The highest deck of a floating robot carries light equipment over a computer cage. Datum: vehicle axis, x forward, y left.
- Four posts, 15 mm across, at 240 mm radius and 45, 135, 225 and 315 degrees; M6 screws from above.
- Antenna stalks at 222 mm radius, 66, 156 and 246 degrees; M4 screws from below.
- A camera boom's M6 leg at (46, 0), with a nut on each face.
- Radio: M4 at x = -155 and -55, y = -98.5 and 8.5. Cable duct: M4 at x = -124 and 116, y = -165.
- 5 mm lamps at (-205, -20), (30, -45) and (30, 45).
- Warm air rises from x = 55 to 155, y = -80 to 80.
- Fuses at x = 11 to 73, y = -115 to -93 must be reached from above.
- A cable bundle passes near (15, 105).
- Load about 3 kg. Three a year.

With 3 kg to carry, this deck is mostly a pattern of holes. It is laser-cut from 5 mm 6061 plate, which gives the M4 screws seven turns of thread, so nothing needs a nut underneath except the boom leg. Threads and stalk holes are finished on a drill jig.

The disc is 500 mm across, to cover posts that reach 247.5 mm. A bay 260 mm wide opens it from x = 60 forward and lets the warm air out. It starts 14 mm ahead of the boom leg's axis, which keeps metal all round that hole. A narrower notch runs back to x = 5 over the fuses, so fingers reach them with the deck in place.

The front edge is straight at x = 184, just ahead of the front posts. A 40 mm hole takes the cables, and three windows save weight, one of them under the radio.

The model, in CadQuery:

```python
"""Top deck."""

import math
import cadquery as cq

CLEAR = {2.5: 2.9, 3: 3.4, 4: 4.5, 5: 5.5, 6: 6.6}
BODY_D = 500
DECK_T = 5
HIGH_POST_R = 240
HIGH_POSTS = (45, 135, -135, -45)
WINDOWS = {  # place and size of the openings that lighten the decks
    "top": (((-70, 130), (100, 80)), ((-105, -45), (76, 76)), ((-75, 52), (130, 46))),
}
TOP_FRONT, TOP_BAY_X, TOP_BAY_W = 184, 60, 260  # the top deck is open in front
FUSE_BAY_X, FUSE_BAY_W = 5, 52  # and over the fuses
WAY_D = 40
FUSE_BLOCK_AT = (42, -104)
BOOM_MID_FOOT = (46, 0)
STALK_R = 222
ANTENNAS = ((66, 60), (156, 165), (246, 195))  # where the stalk stands, and which way its plate is swung
RADIO_AT = (-105, -45)
RADIO = (140, 95, 62)
DUCT_X = -4
DUCT_Y = -165
DUCT_SCREW_X = 120
TOP_DECK_WAY = (15, 105)
TOP_MARKERS, LED_HOLE = ((-205, -20), (30, -45), (30, 45)), 5.1  # for the ceiling cameras


def polar(r, angle):
    return (r * math.cos(math.radians(angle)), r * math.sin(math.radians(angle)))


def corners(x, y):
    return [(i * x, j * y) for i in (1, -1) for j in (1, -1)]


EAR = 12  # mounting ears of the bought boxes


def ears(size):
    """Screw holes in the ears of a box."""
    return corners(size[0] / 2 - 20, size[1] / 2 + EAR / 2)


def ring_of(r, angles):
    return [polar(r, a) for a in angles]


def opening(at, size, corner):
    return (
        cq.Workplane("XY")
        .center(*at)
        .rect(*size)
        .extrude(-DECK_T)
        .edges("|Z")
        .fillet(corner)
    )


deck = cq.Workplane("XY").circle(BODY_D / 2).extrude(-DECK_T)

for at, size in WINDOWS["top"]:
    deck = deck.cut(opening(at, size, 15))

deck = (
    deck
    .cut(cq.Workplane("XY").center(TOP_FRONT + 50, 0).rect(100, BODY_D).extrude(-DECK_T))
    .cut(opening((TOP_BAY_X + 100, 0), (200, TOP_BAY_W), 30))
    .cut(opening((FUSE_BAY_X + 100, FUSE_BLOCK_AT[1]), (200, FUSE_BAY_W), 10))
)

radio_screws = [(RADIO_AT[0] + x, RADIO_AT[1] + y) for x, y in ears(RADIO)]
duct_screws = [(DUCT_X - DUCT_SCREW_X, DUCT_Y), (DUCT_X + DUCT_SCREW_X, DUCT_Y)]

for points, d in (
    ([TOP_DECK_WAY], WAY_D),
    (ring_of(HIGH_POST_R, HIGH_POSTS) + [BOOM_MID_FOOT], CLEAR[6]),
    (TOP_MARKERS, LED_HOLE),
    (ring_of(STALK_R, [a for a, _ in ANTENNAS]), CLEAR[4]),
    (radio_screws + duct_screws, 4),  # M4
):
    deck = deck.cut(cq.Workplane("XY").pushPoints(points).circle(d / 2).extrude(-DECK_T))

result = deck
```
